A robot's turret has a cast opening in its left side, 76 mm wide and 92 high. Customers may want to bring a connector of their own out there. We need a part that closes the opening but leaves a place for that connector.

Positions are from the middle of the opening:
- A milled pad surrounds it, 130 x 144 mm.
- Four M6 threads in the pad at ±50 across and ±57 up.
- Two M4 threads in the pad at ±46 across, 8 below the middle. Their screws also hold a cover, 108 x 84 mm and centred at that height, for robots without the option.
- The connector's body is up to 60 x 50 mm, centred on the cover.
- Spatter and dust outside; hand loads only.
- 300 a year.

This plate carries only a connector, so flat sheet is enough. I take 3 mm S235, laser-cut and painted.

At 124 x 138 mm it stays inside the pad and overlaps the cast opening by at least 23 mm all round. Four 6.6 mm holes take the M6 screws, each 12 mm from the nearest edges. The corners are rounded to 8 mm.

The window is 68 x 56 mm, centred 8 mm below the middle. That leaves 4 mm beside the largest connector and 3 mm above and below. The cover overlaps the window by 20 mm at the sides and 14 at top and bottom.

Two 4.5 mm holes let the cover's screws pass through into the turret's own threads. The plate then needs no tapping. M4 threads in it would hold hand loads too, as 3 mm of sheet is about the height of an M4 nut, but they would cost an extra step. About 10 mm of steel remains between each of these holes and the window.

The model, in CadQuery:

```python
"""Option plate."""

import cadquery as cq

SIDES = (-1, 1)
CLEAR = {4: 4.5, 5: 5.5, 6: 6.6, 8: 9, 10: 11, 12: 13.5, 16: 17.5, 20: 22}

PLATE_SIZE = (124, 138)
PLATE_THICKNESS = 3
PLATE_CORNER = 8
PLATE_SCREWS = (50, 57)
OPTION_AT = (0, -8)
OPTION_SCREWS = 46
OPTION_WINDOW = (34, 28)
WINDOW_CORNER = 4

plate = (
    cq.Workplane("XY")
    .rect(*PLATE_SIZE)
    .extrude(PLATE_THICKNESS)
    .edges("|Z")
    .fillet(PLATE_CORNER)
)

window = (
    cq.Workplane("XY")
    .center(*OPTION_AT)
    .rect(2 * OPTION_WINDOW[0], 2 * OPTION_WINDOW[1])
    .extrude(PLATE_THICKNESS)
    .edges("|Z")
    .fillet(WINDOW_CORNER)
)

plate_holes = (
    cq.Workplane("XY")
    .pushPoints([(i * PLATE_SCREWS[0], j * PLATE_SCREWS[1]) for i in SIDES for j in SIDES])
    .circle(CLEAR[6] / 2)
    .extrude(PLATE_THICKNESS)
)

option_holes = (
    cq.Workplane("XY")
    .pushPoints([(s * OPTION_SCREWS, OPTION_AT[1]) for s in SIDES])
    .circle(CLEAR[4] / 2)
    .extrude(PLATE_THICKNESS)
)

result = plate.cut(window).cut(plate_holes).cut(option_holes)
```
